- Joins a drone's rotor to its drive gear; 1.2 million a year.
- All heights are from the shaft's lower end.
- Two oiled bronze bushes, bore 1.5 mm, stand at 4.0 to 6.0 and 10.0 to 12.0 mm. The shaft is pushed through both from below with the gear already on it.
- Gear: plastic, bore 1.32 mm, from 0 to 3.95 mm, with a small chamfer at its upper mouth.
- Rotor hub: plastic, bore 1.32 mm, from 12.05 to 19.05 mm, chamfered 0.5 mm at its lower mouth. It goes on last, from above.
- A cap 1.7 mm thick lies on the hub and should be centred by the shaft.
- Load: 8 mN·m and 0.4 N of lift, at up to 7,200 rpm. Neither gear nor hub may slip.

The order of assembly shapes this shaft: its upper end has to pass two bushes and still grip a plastic hub afterwards. Both ends are therefore stepped down to 1.35 mm, while the journal between them is 1.47 mm. A knurl raised on the thinner seats still passes the 1.5 mm bores, and bites into hub and gear. Smooth seats would have only 0.03 mm of press in plastic, too little to rely on against slip. So straight knurls run from 0.4 to 3.4 mm and from 13.4 to 18.6 mm, rolled before hardening. Their 20 ridges are drawn 1.44 mm across, may lie between 1.42 and 1.45 mm, and stand 0.06 mm deep in the plastic. In the gear, the shorter grip, 20 x 3 x 0.06 = 3.6 mm² of flank takes 8/0.69 = 12 N, or about 3 MPa, which is little for the plastic.

The journal runs from 4.0 to 12.3 mm and covers both bushes with 0.03 mm of play. Short tapers lead down to the seats and fit inside the chamfers of gear and hub. At 20 mm the shaft ends 0.95 mm above the hub, enough to centre the cap.

Strength is no issue: 16 x 8/(π x 1.24³) = 21 MPa in torsion at the root of the knurls. Wear is, so I use 420 stainless steel and harden it. At over a million a year, wire cut to length and reduced at both ends in one blow wastes far less than turning. Only the journal is ground.

The model, in CadQuery:

```python
"""Rotor shaft."""

import cadquery as cq

BUSH_BORE = 1.5
SHAFT_D = BUSH_BORE - 0.03
SHAFT_L = 20
SHAFT_CHAMFER = 0.2
SEAT_D, GEAR_SEAT_TO, HUB_SEAT_FROM = 1.35, 3.8, 12.6  # both seats are thinner than the journal, so that a knurl passes the bushes
GEAR_KNURL, HUB_KNURL = (0.4, 3.4), (13.4, 18.6)
KNURL_D, KNURL_DEPTH, KNURL_RIDGES = 1.44, 0.1, 20  # over the crests, 1.42 to 1.45; the grooves yield the metal for the ridges


def shaft_profile(stock=0):
    """Half the section of the rotor shaft as (radius, height), with grinding stock on the journal."""
    r, seat, c = SHAFT_D / 2 + stock, SEAT_D / 2, SHAFT_CHAMFER
    return [(0, 0), (seat - c, 0), (seat, c), (seat, GEAR_SEAT_TO), (r, GEAR_SEAT_TO + c), (r, HUB_SEAT_FROM - 0.3), (seat, HUB_SEAT_FROM), (seat, SHAFT_L - c), (seat - c, SHAFT_L), (0, SHAFT_L)]


shaft = cq.Workplane("XZ").polyline(shaft_profile()).close().revolve(360, (0, 0, 0), (0, 1, 0))

# straight knurls that bite into gear and hub: a raised band, parted by grooves of 90 degrees
for start, end in (GEAR_KNURL, HUB_KNURL):
    band = cq.Workplane("XY", origin=(0, 0, start)).circle(KNURL_D / 2).extrude(end - start)
    reach = KNURL_DEPTH + 0.01
    groove = (
        cq.Workplane("XY", origin=(0, 0, start))
        .polyline([(0, 0), (reach, -reach), (reach, reach)])
        .close()
        .extrude(end - start)
        .val()
    )
    grooves = (
        cq.Workplane("XY")
        .polarArray(KNURL_D / 2 - KNURL_DEPTH, 0, 360, KNURL_RIDGES)
        .eachpoint(lambda loc: groove.moved(loc))
    )
    shaft = shaft.union(band).cut(grooves)

result = shaft
```
